A drone's plastic bumper needs a soft pad round one of its end corners, so that it doesn't mark walls or furniture.

The bumper's outer face, measured from the start of the corner bend and from the underside of the level rail:

- It runs straight for 47.7 mm before the bend, turns 54.4° on a 4 mm radius, then runs straight again.
- At the bend the flat face is 5.2 mm high. Toward the far end of the first straight its top rises to 9.8 mm, level from 37.6 mm out.
- Its lower edge leaves the level 4.7 mm out, is 5 mm down at 30 mm and about 16 mm down at the end.
- Another strip begins 33.0 mm after the bend.

The pad must stay on in bumps at walking pace by a 0.5 kg craft, and add little weight. We need 4,000 a year of this hand.

Self-adhesive EVA foam, 2 mm thick, is die-cut flat and takes its bend when it is pressed on. No moulded shape is needed, and the adhesive is the only fastening.

The first leg is 47.5 mm long, just short of the rail's end. It flares from 4.5 mm high at the bend to 23.5 mm at the tip, following the rail's curved lower edge, so the deep end of the bumper is covered too, but for its lowest 1.6 mm. The upper edge stays 0.7 mm below the top of the flat face, which keeps the glue off the edge.

After the bend a plain leg 4.5 mm high runs 32.7 mm and stops 0.3 mm before the next strip. The glued face is about 84 mm long in all. Grip in repeated bumps is to be tested.

CAD program (OpenSCAD, mm):

```openscad
// End foam right.

$fn = 96;

MOTOR_X = 53;
MOTOR_Y = 45.8;
MOTOR = [MOTOR_X, MOTOR_Y];
CROWN_Z = 26.3;
RIM_Z = 21.7;
RIM_LOW_Z = 15;
CROWN_X = 29.5;
RAIL_R = 42.1;
RAIL_T = 3.4;
RAIL_CORNER = 4;
// where each straight length faces, seen from the motor
SIDE_RAIL = -11.4;
SLANT_RAIL = 45;
END_RAIL = 99.4;
RAIL_SWEEP = [[37, 10], 62];  // underside: x and z halfway, x where it is level
FOAM_T = 2;
FOAM_DROP = 2.2;
FOAM_START_X = 19.7;
FOAM_SEAM = 10.5;
FOAM_GAP = 0.3;
FOAM_FOOT_Z = 0.6;
OVERLAP = 1;  // how far the bend reaches into the wide leg

function polar(length, angle) = length * [cos(angle), sin(angle)];

// Points along an arc, both ends included.
function arc(centre, r, from, to, steps = $fn / 2) =
    [for (i = [0:steps]) centre + polar(r, from + (to - from) * i / steps)];

// Centre of the circle through three points.
function arc_centre(a, b, c) =
    let (p = b - a, q = c - a)
    a + [q.y * (p * p) - p.y * (q * q), p.x * (q * q) - q.x * (p * p)] / (2 * cross(p, q));

function direction(v) = atan2(v.y, v.x);

// The point at x on a length of the rail, "out" from the motor's axis.
function rail_point(facing, out, x) =
    let (n = polar(1, facing))
    [x, MOTOR_Y + (out - n.x * (x - MOTOR_X)) / n.y];

// The corner between two lengths of the rail, "out" from the motor's axis.
function rail_corner(a, b, out) = MOTOR + polar(out / cos((b - a) / 2), (a + b) / 2);

FOAM_OUT = RAIL_R + RAIL_T - 0.05;  // the drafted face that the foam is stuck to
FOAM_H = RIM_Z - FOAM_DROP - RIM_LOW_Z;
SIDE_CORNER = rail_corner(SIDE_RAIL, SLANT_RAIL, FOAM_OUT);
END_CORNER = rail_corner(SLANT_RAIL, END_RAIL, FOAM_OUT);
FOAM_START = rail_point(END_RAIL, FOAM_OUT, FOAM_START_X);
END_BEND = END_RAIL - SLANT_RAIL;
SIDE_BEND = SLANT_RAIL - SIDE_RAIL;
END_SETBACK = RAIL_CORNER * tan(END_BEND / 2);
SIDE_SETBACK = RAIL_CORNER * tan(SIDE_BEND / 2);
END_FOAM_LEGS = [
    norm(END_CORNER - FOAM_START) - END_SETBACK,
    norm(END_CORNER - SIDE_CORNER) - END_SETBACK - SIDE_SETBACK - FOAM_SEAM - FOAM_GAP
];

// The wide leg of an end pad, flat: x = 0 where its bend begins, y = 0 on the rim's underside.
module end_foam_flare() {
    start = -END_FOAM_LEGS[0];
    function along(x) = start + (x - FOAM_START_X) / sin(END_RAIL);
    low = FOAM_FOOT_Z - RIM_LOW_Z;
    high = CROWN_Z - FOAM_DROP - RIM_LOW_Z;

    // underside
    foot = [start, low];
    half = [along(RAIL_SWEEP[0].x), RAIL_SWEEP[0].y - RIM_LOW_Z];
    level = [along(RAIL_SWEEP[1]), 0];
    under = arc_centre(foot, half, level);

    // top edge, level where the bend begins and rising to the crown
    run = -along(CROWN_X);
    rise = high - FOAM_H;
    top_r = (run * run + rise * rise) / (2 * rise);

    polygon(concat(
        [[start, high]],
        arc(under, norm(foot - under), direction(foot - under), direction(level - under)),
        [[0, 0]],
        arc([0, FOAM_H + top_r], top_r, -90, -90 - 2 * atan(rise / run))
    ));
}

// One side of the bend and the second leg, seen from above, r from the bend's axis.
function bend_side(r) =
    let (corner = [0, -RAIL_CORNER])
    concat(
        [[-OVERLAP, r - RAIL_CORNER]],
        arc(corner, r, 90, 90 - END_BEND),
        [corner + polar(r, 90 - END_BEND) + polar(END_FOAM_LEGS[1], -END_BEND)]
    );

module bend_and_second_leg() {
    inner = bend_side(RAIL_CORNER);
    outer = bend_side(RAIL_CORNER + FOAM_T);
    linear_extrude(height = FOAM_H)
        polygon(concat(outer, [for (i = [len(inner) - 1:-1:0]) inner[i]]));
}

union() {
    translate([0, FOAM_T, 0])
        rotate([90, 0, 0])
            linear_extrude(height = FOAM_T)
                end_foam_flare();
    bend_and_second_leg();
}
```
